Air leaves a vacuum screw pickup head through this fitting, which joins a hose of 4 mm bore to a radial M5 x 0.8 port. Measured from the head's centre line, the port's thread runs from 2.6 to 7.1 mm, a nylon washer (7.4 outside, 5.2 inside, 1 thick) lies on the 8.5 mm spot face at 7.1, and a 4 mm bit turns in the middle and must not be touched. The vacuum reaches 86 kPa, the narrowest passage upstream is 3.0 mm², the fitting is tightened to 1 N m, and the yearly need is 2,000.

Brass C360 turns quickly and takes the small thread cleanly. The hexagon, 7 mm across flats, is milled after turning, and nickel plating then covers the whole fitting.

The threaded stub is 5.5 mm long: 1 mm passes the washer and 4.5 fills the port's whole thread. It ends 2.6 mm from the centre line, 0.6 clear of the bit. The thread's run-out, 0.9 wide, lies inside the washer, so no engagement is lost.

A 2.5 mm bore gives 4.9 mm², more than the 3.0 upstream, so the fitting doesn't throttle the air.

Two ridges of 4.8 mm stretch the 4 mm hose. Each tapers toward the tip, so the hose pushes on easily, and has a square back that resists its coming off. The hexagon's corners are turned to 7.8 mm, inside the spot face's 8.5.

The part in build123d (millimetres):

```python
"""Hose barb. Heights count from the face that bears on the washer, 8.1 from the head's centre line, and rise toward the hose."""

import math
from build123d import *

THREAD_CHAMFER = 0.5
PORT_D = 5.0
SPOT_FACE_X = 7.1
THROAT_D = 5.2  # narrow at the port, which leaves 4.5 of wall for its thread
NUT_CHAMFER_ANGLE = 30
BARB_FLATS, BARB_CORNER_D, BARB_HEX_HEIGHT = 7.0, 7.8, 2.2
BARB_CROWN = (BARB_CORNER_D - BARB_FLATS) / 2 * math.tan(math.radians(NUT_CHAMFER_ANGLE))  # chamfer of the hexagon's corners
BARB_NECK_D, BARB_NECK_LENGTH = 3.6, 1.8
RIDGE_D, RIDGE_PITCH, RIDGE_LAND, RIDGES = 4.8, 2.75, 0.3, 2
RIDGE_GAP = 0.6  # plain length behind a ridge
RIDGE_ROOT_D = BARB_NECK_D + (RIDGE_D - BARB_NECK_D) * RIDGE_GAP / (RIDGE_PITCH - RIDGE_LAND)
BARB_LENGTH = BARB_HEX_HEIGHT + BARB_NECK_LENGTH + RIDGES * RIDGE_PITCH
BARB_BORE_D = 2.5
WASHER_THICKNESS = 1.0
STUB_LENGTH = WASHER_THICKNESS + SPOT_FACE_X - THROAT_D / 2  # engages the whole wall, 0.9 diameters, and stays 0.6 off the bit
STUB_RELIEF_D, STUB_RELIEF_WIDTH = 3.9, 0.9  # lies inside the washer
DOWN = (Align.CENTER, Align.CENTER, Align.MAX)
UP = (Align.CENTER, Align.CENTER, Align.MIN)


def rims(part, d, *heights):
    """The round edges of diameter d about the z axis, at these heights."""
    return [e for e in part.edges().filter_by(GeomType.CIRCLE) if abs(2 * e.radius - d) < 1e-3 and any(abs(e.arc_center.Z - z) < 1e-3 for z in heights)]


def half_section(*corners):
    """A sketch in the XZ plane from (diameter, height) corners, to be revolved about z."""
    with BuildSketch(Plane.XZ) as section:
        Polygon(*[(d / 2, z) for d, z in corners], align=None)
    return section.sketch


def ring_section(inner, outer, top, width):
    """The section of a ring groove that starts at the height top and goes down by width."""
    return half_section((inner, top), (outer, top), (outer, top - width), (inner, top - width))


with BuildPart() as barb:
    with BuildSketch():
        RegularPolygon(BARB_FLATS / 2, 6, major_radius=False, rotation=30)
    extrude(amount=BARB_HEX_HEIGHT)
    revolve(half_section(
        (0, 0), (BARB_CORNER_D, 0), (BARB_CORNER_D, BARB_HEX_HEIGHT - BARB_CROWN), (BARB_FLATS, BARB_HEX_HEIGHT), (0, BARB_HEX_HEIGHT)), Axis.Z, mode=Mode.INTERSECT)
    Cylinder(BARB_NECK_D / 2, BARB_LENGTH, align=UP)
    for k in range(RIDGES):
        foot = BARB_HEX_HEIGHT + BARB_NECK_LENGTH + k * RIDGE_PITCH
        revolve(half_section((0, foot), (RIDGE_D, foot), (RIDGE_D, foot + RIDGE_LAND), (BARB_NECK_D, foot + RIDGE_PITCH), (0, foot + RIDGE_PITCH)), Axis.Z)
    with Locations((0, 0, BARB_LENGTH - RIDGE_PITCH)):
        Cylinder(RIDGE_ROOT_D / 2, RIDGE_GAP, align=DOWN)
    Cylinder(PORT_D / 2, STUB_LENGTH, align=DOWN)
    chamfer(rims(barb, PORT_D, -STUB_LENGTH), THREAD_CHAMFER)
    revolve(ring_section(STUB_RELIEF_D, PORT_D, 0, STUB_RELIEF_WIDTH), Axis.Z, mode=Mode.SUBTRACT)
    Hole(BARB_BORE_D / 2)

result = barb.part
```
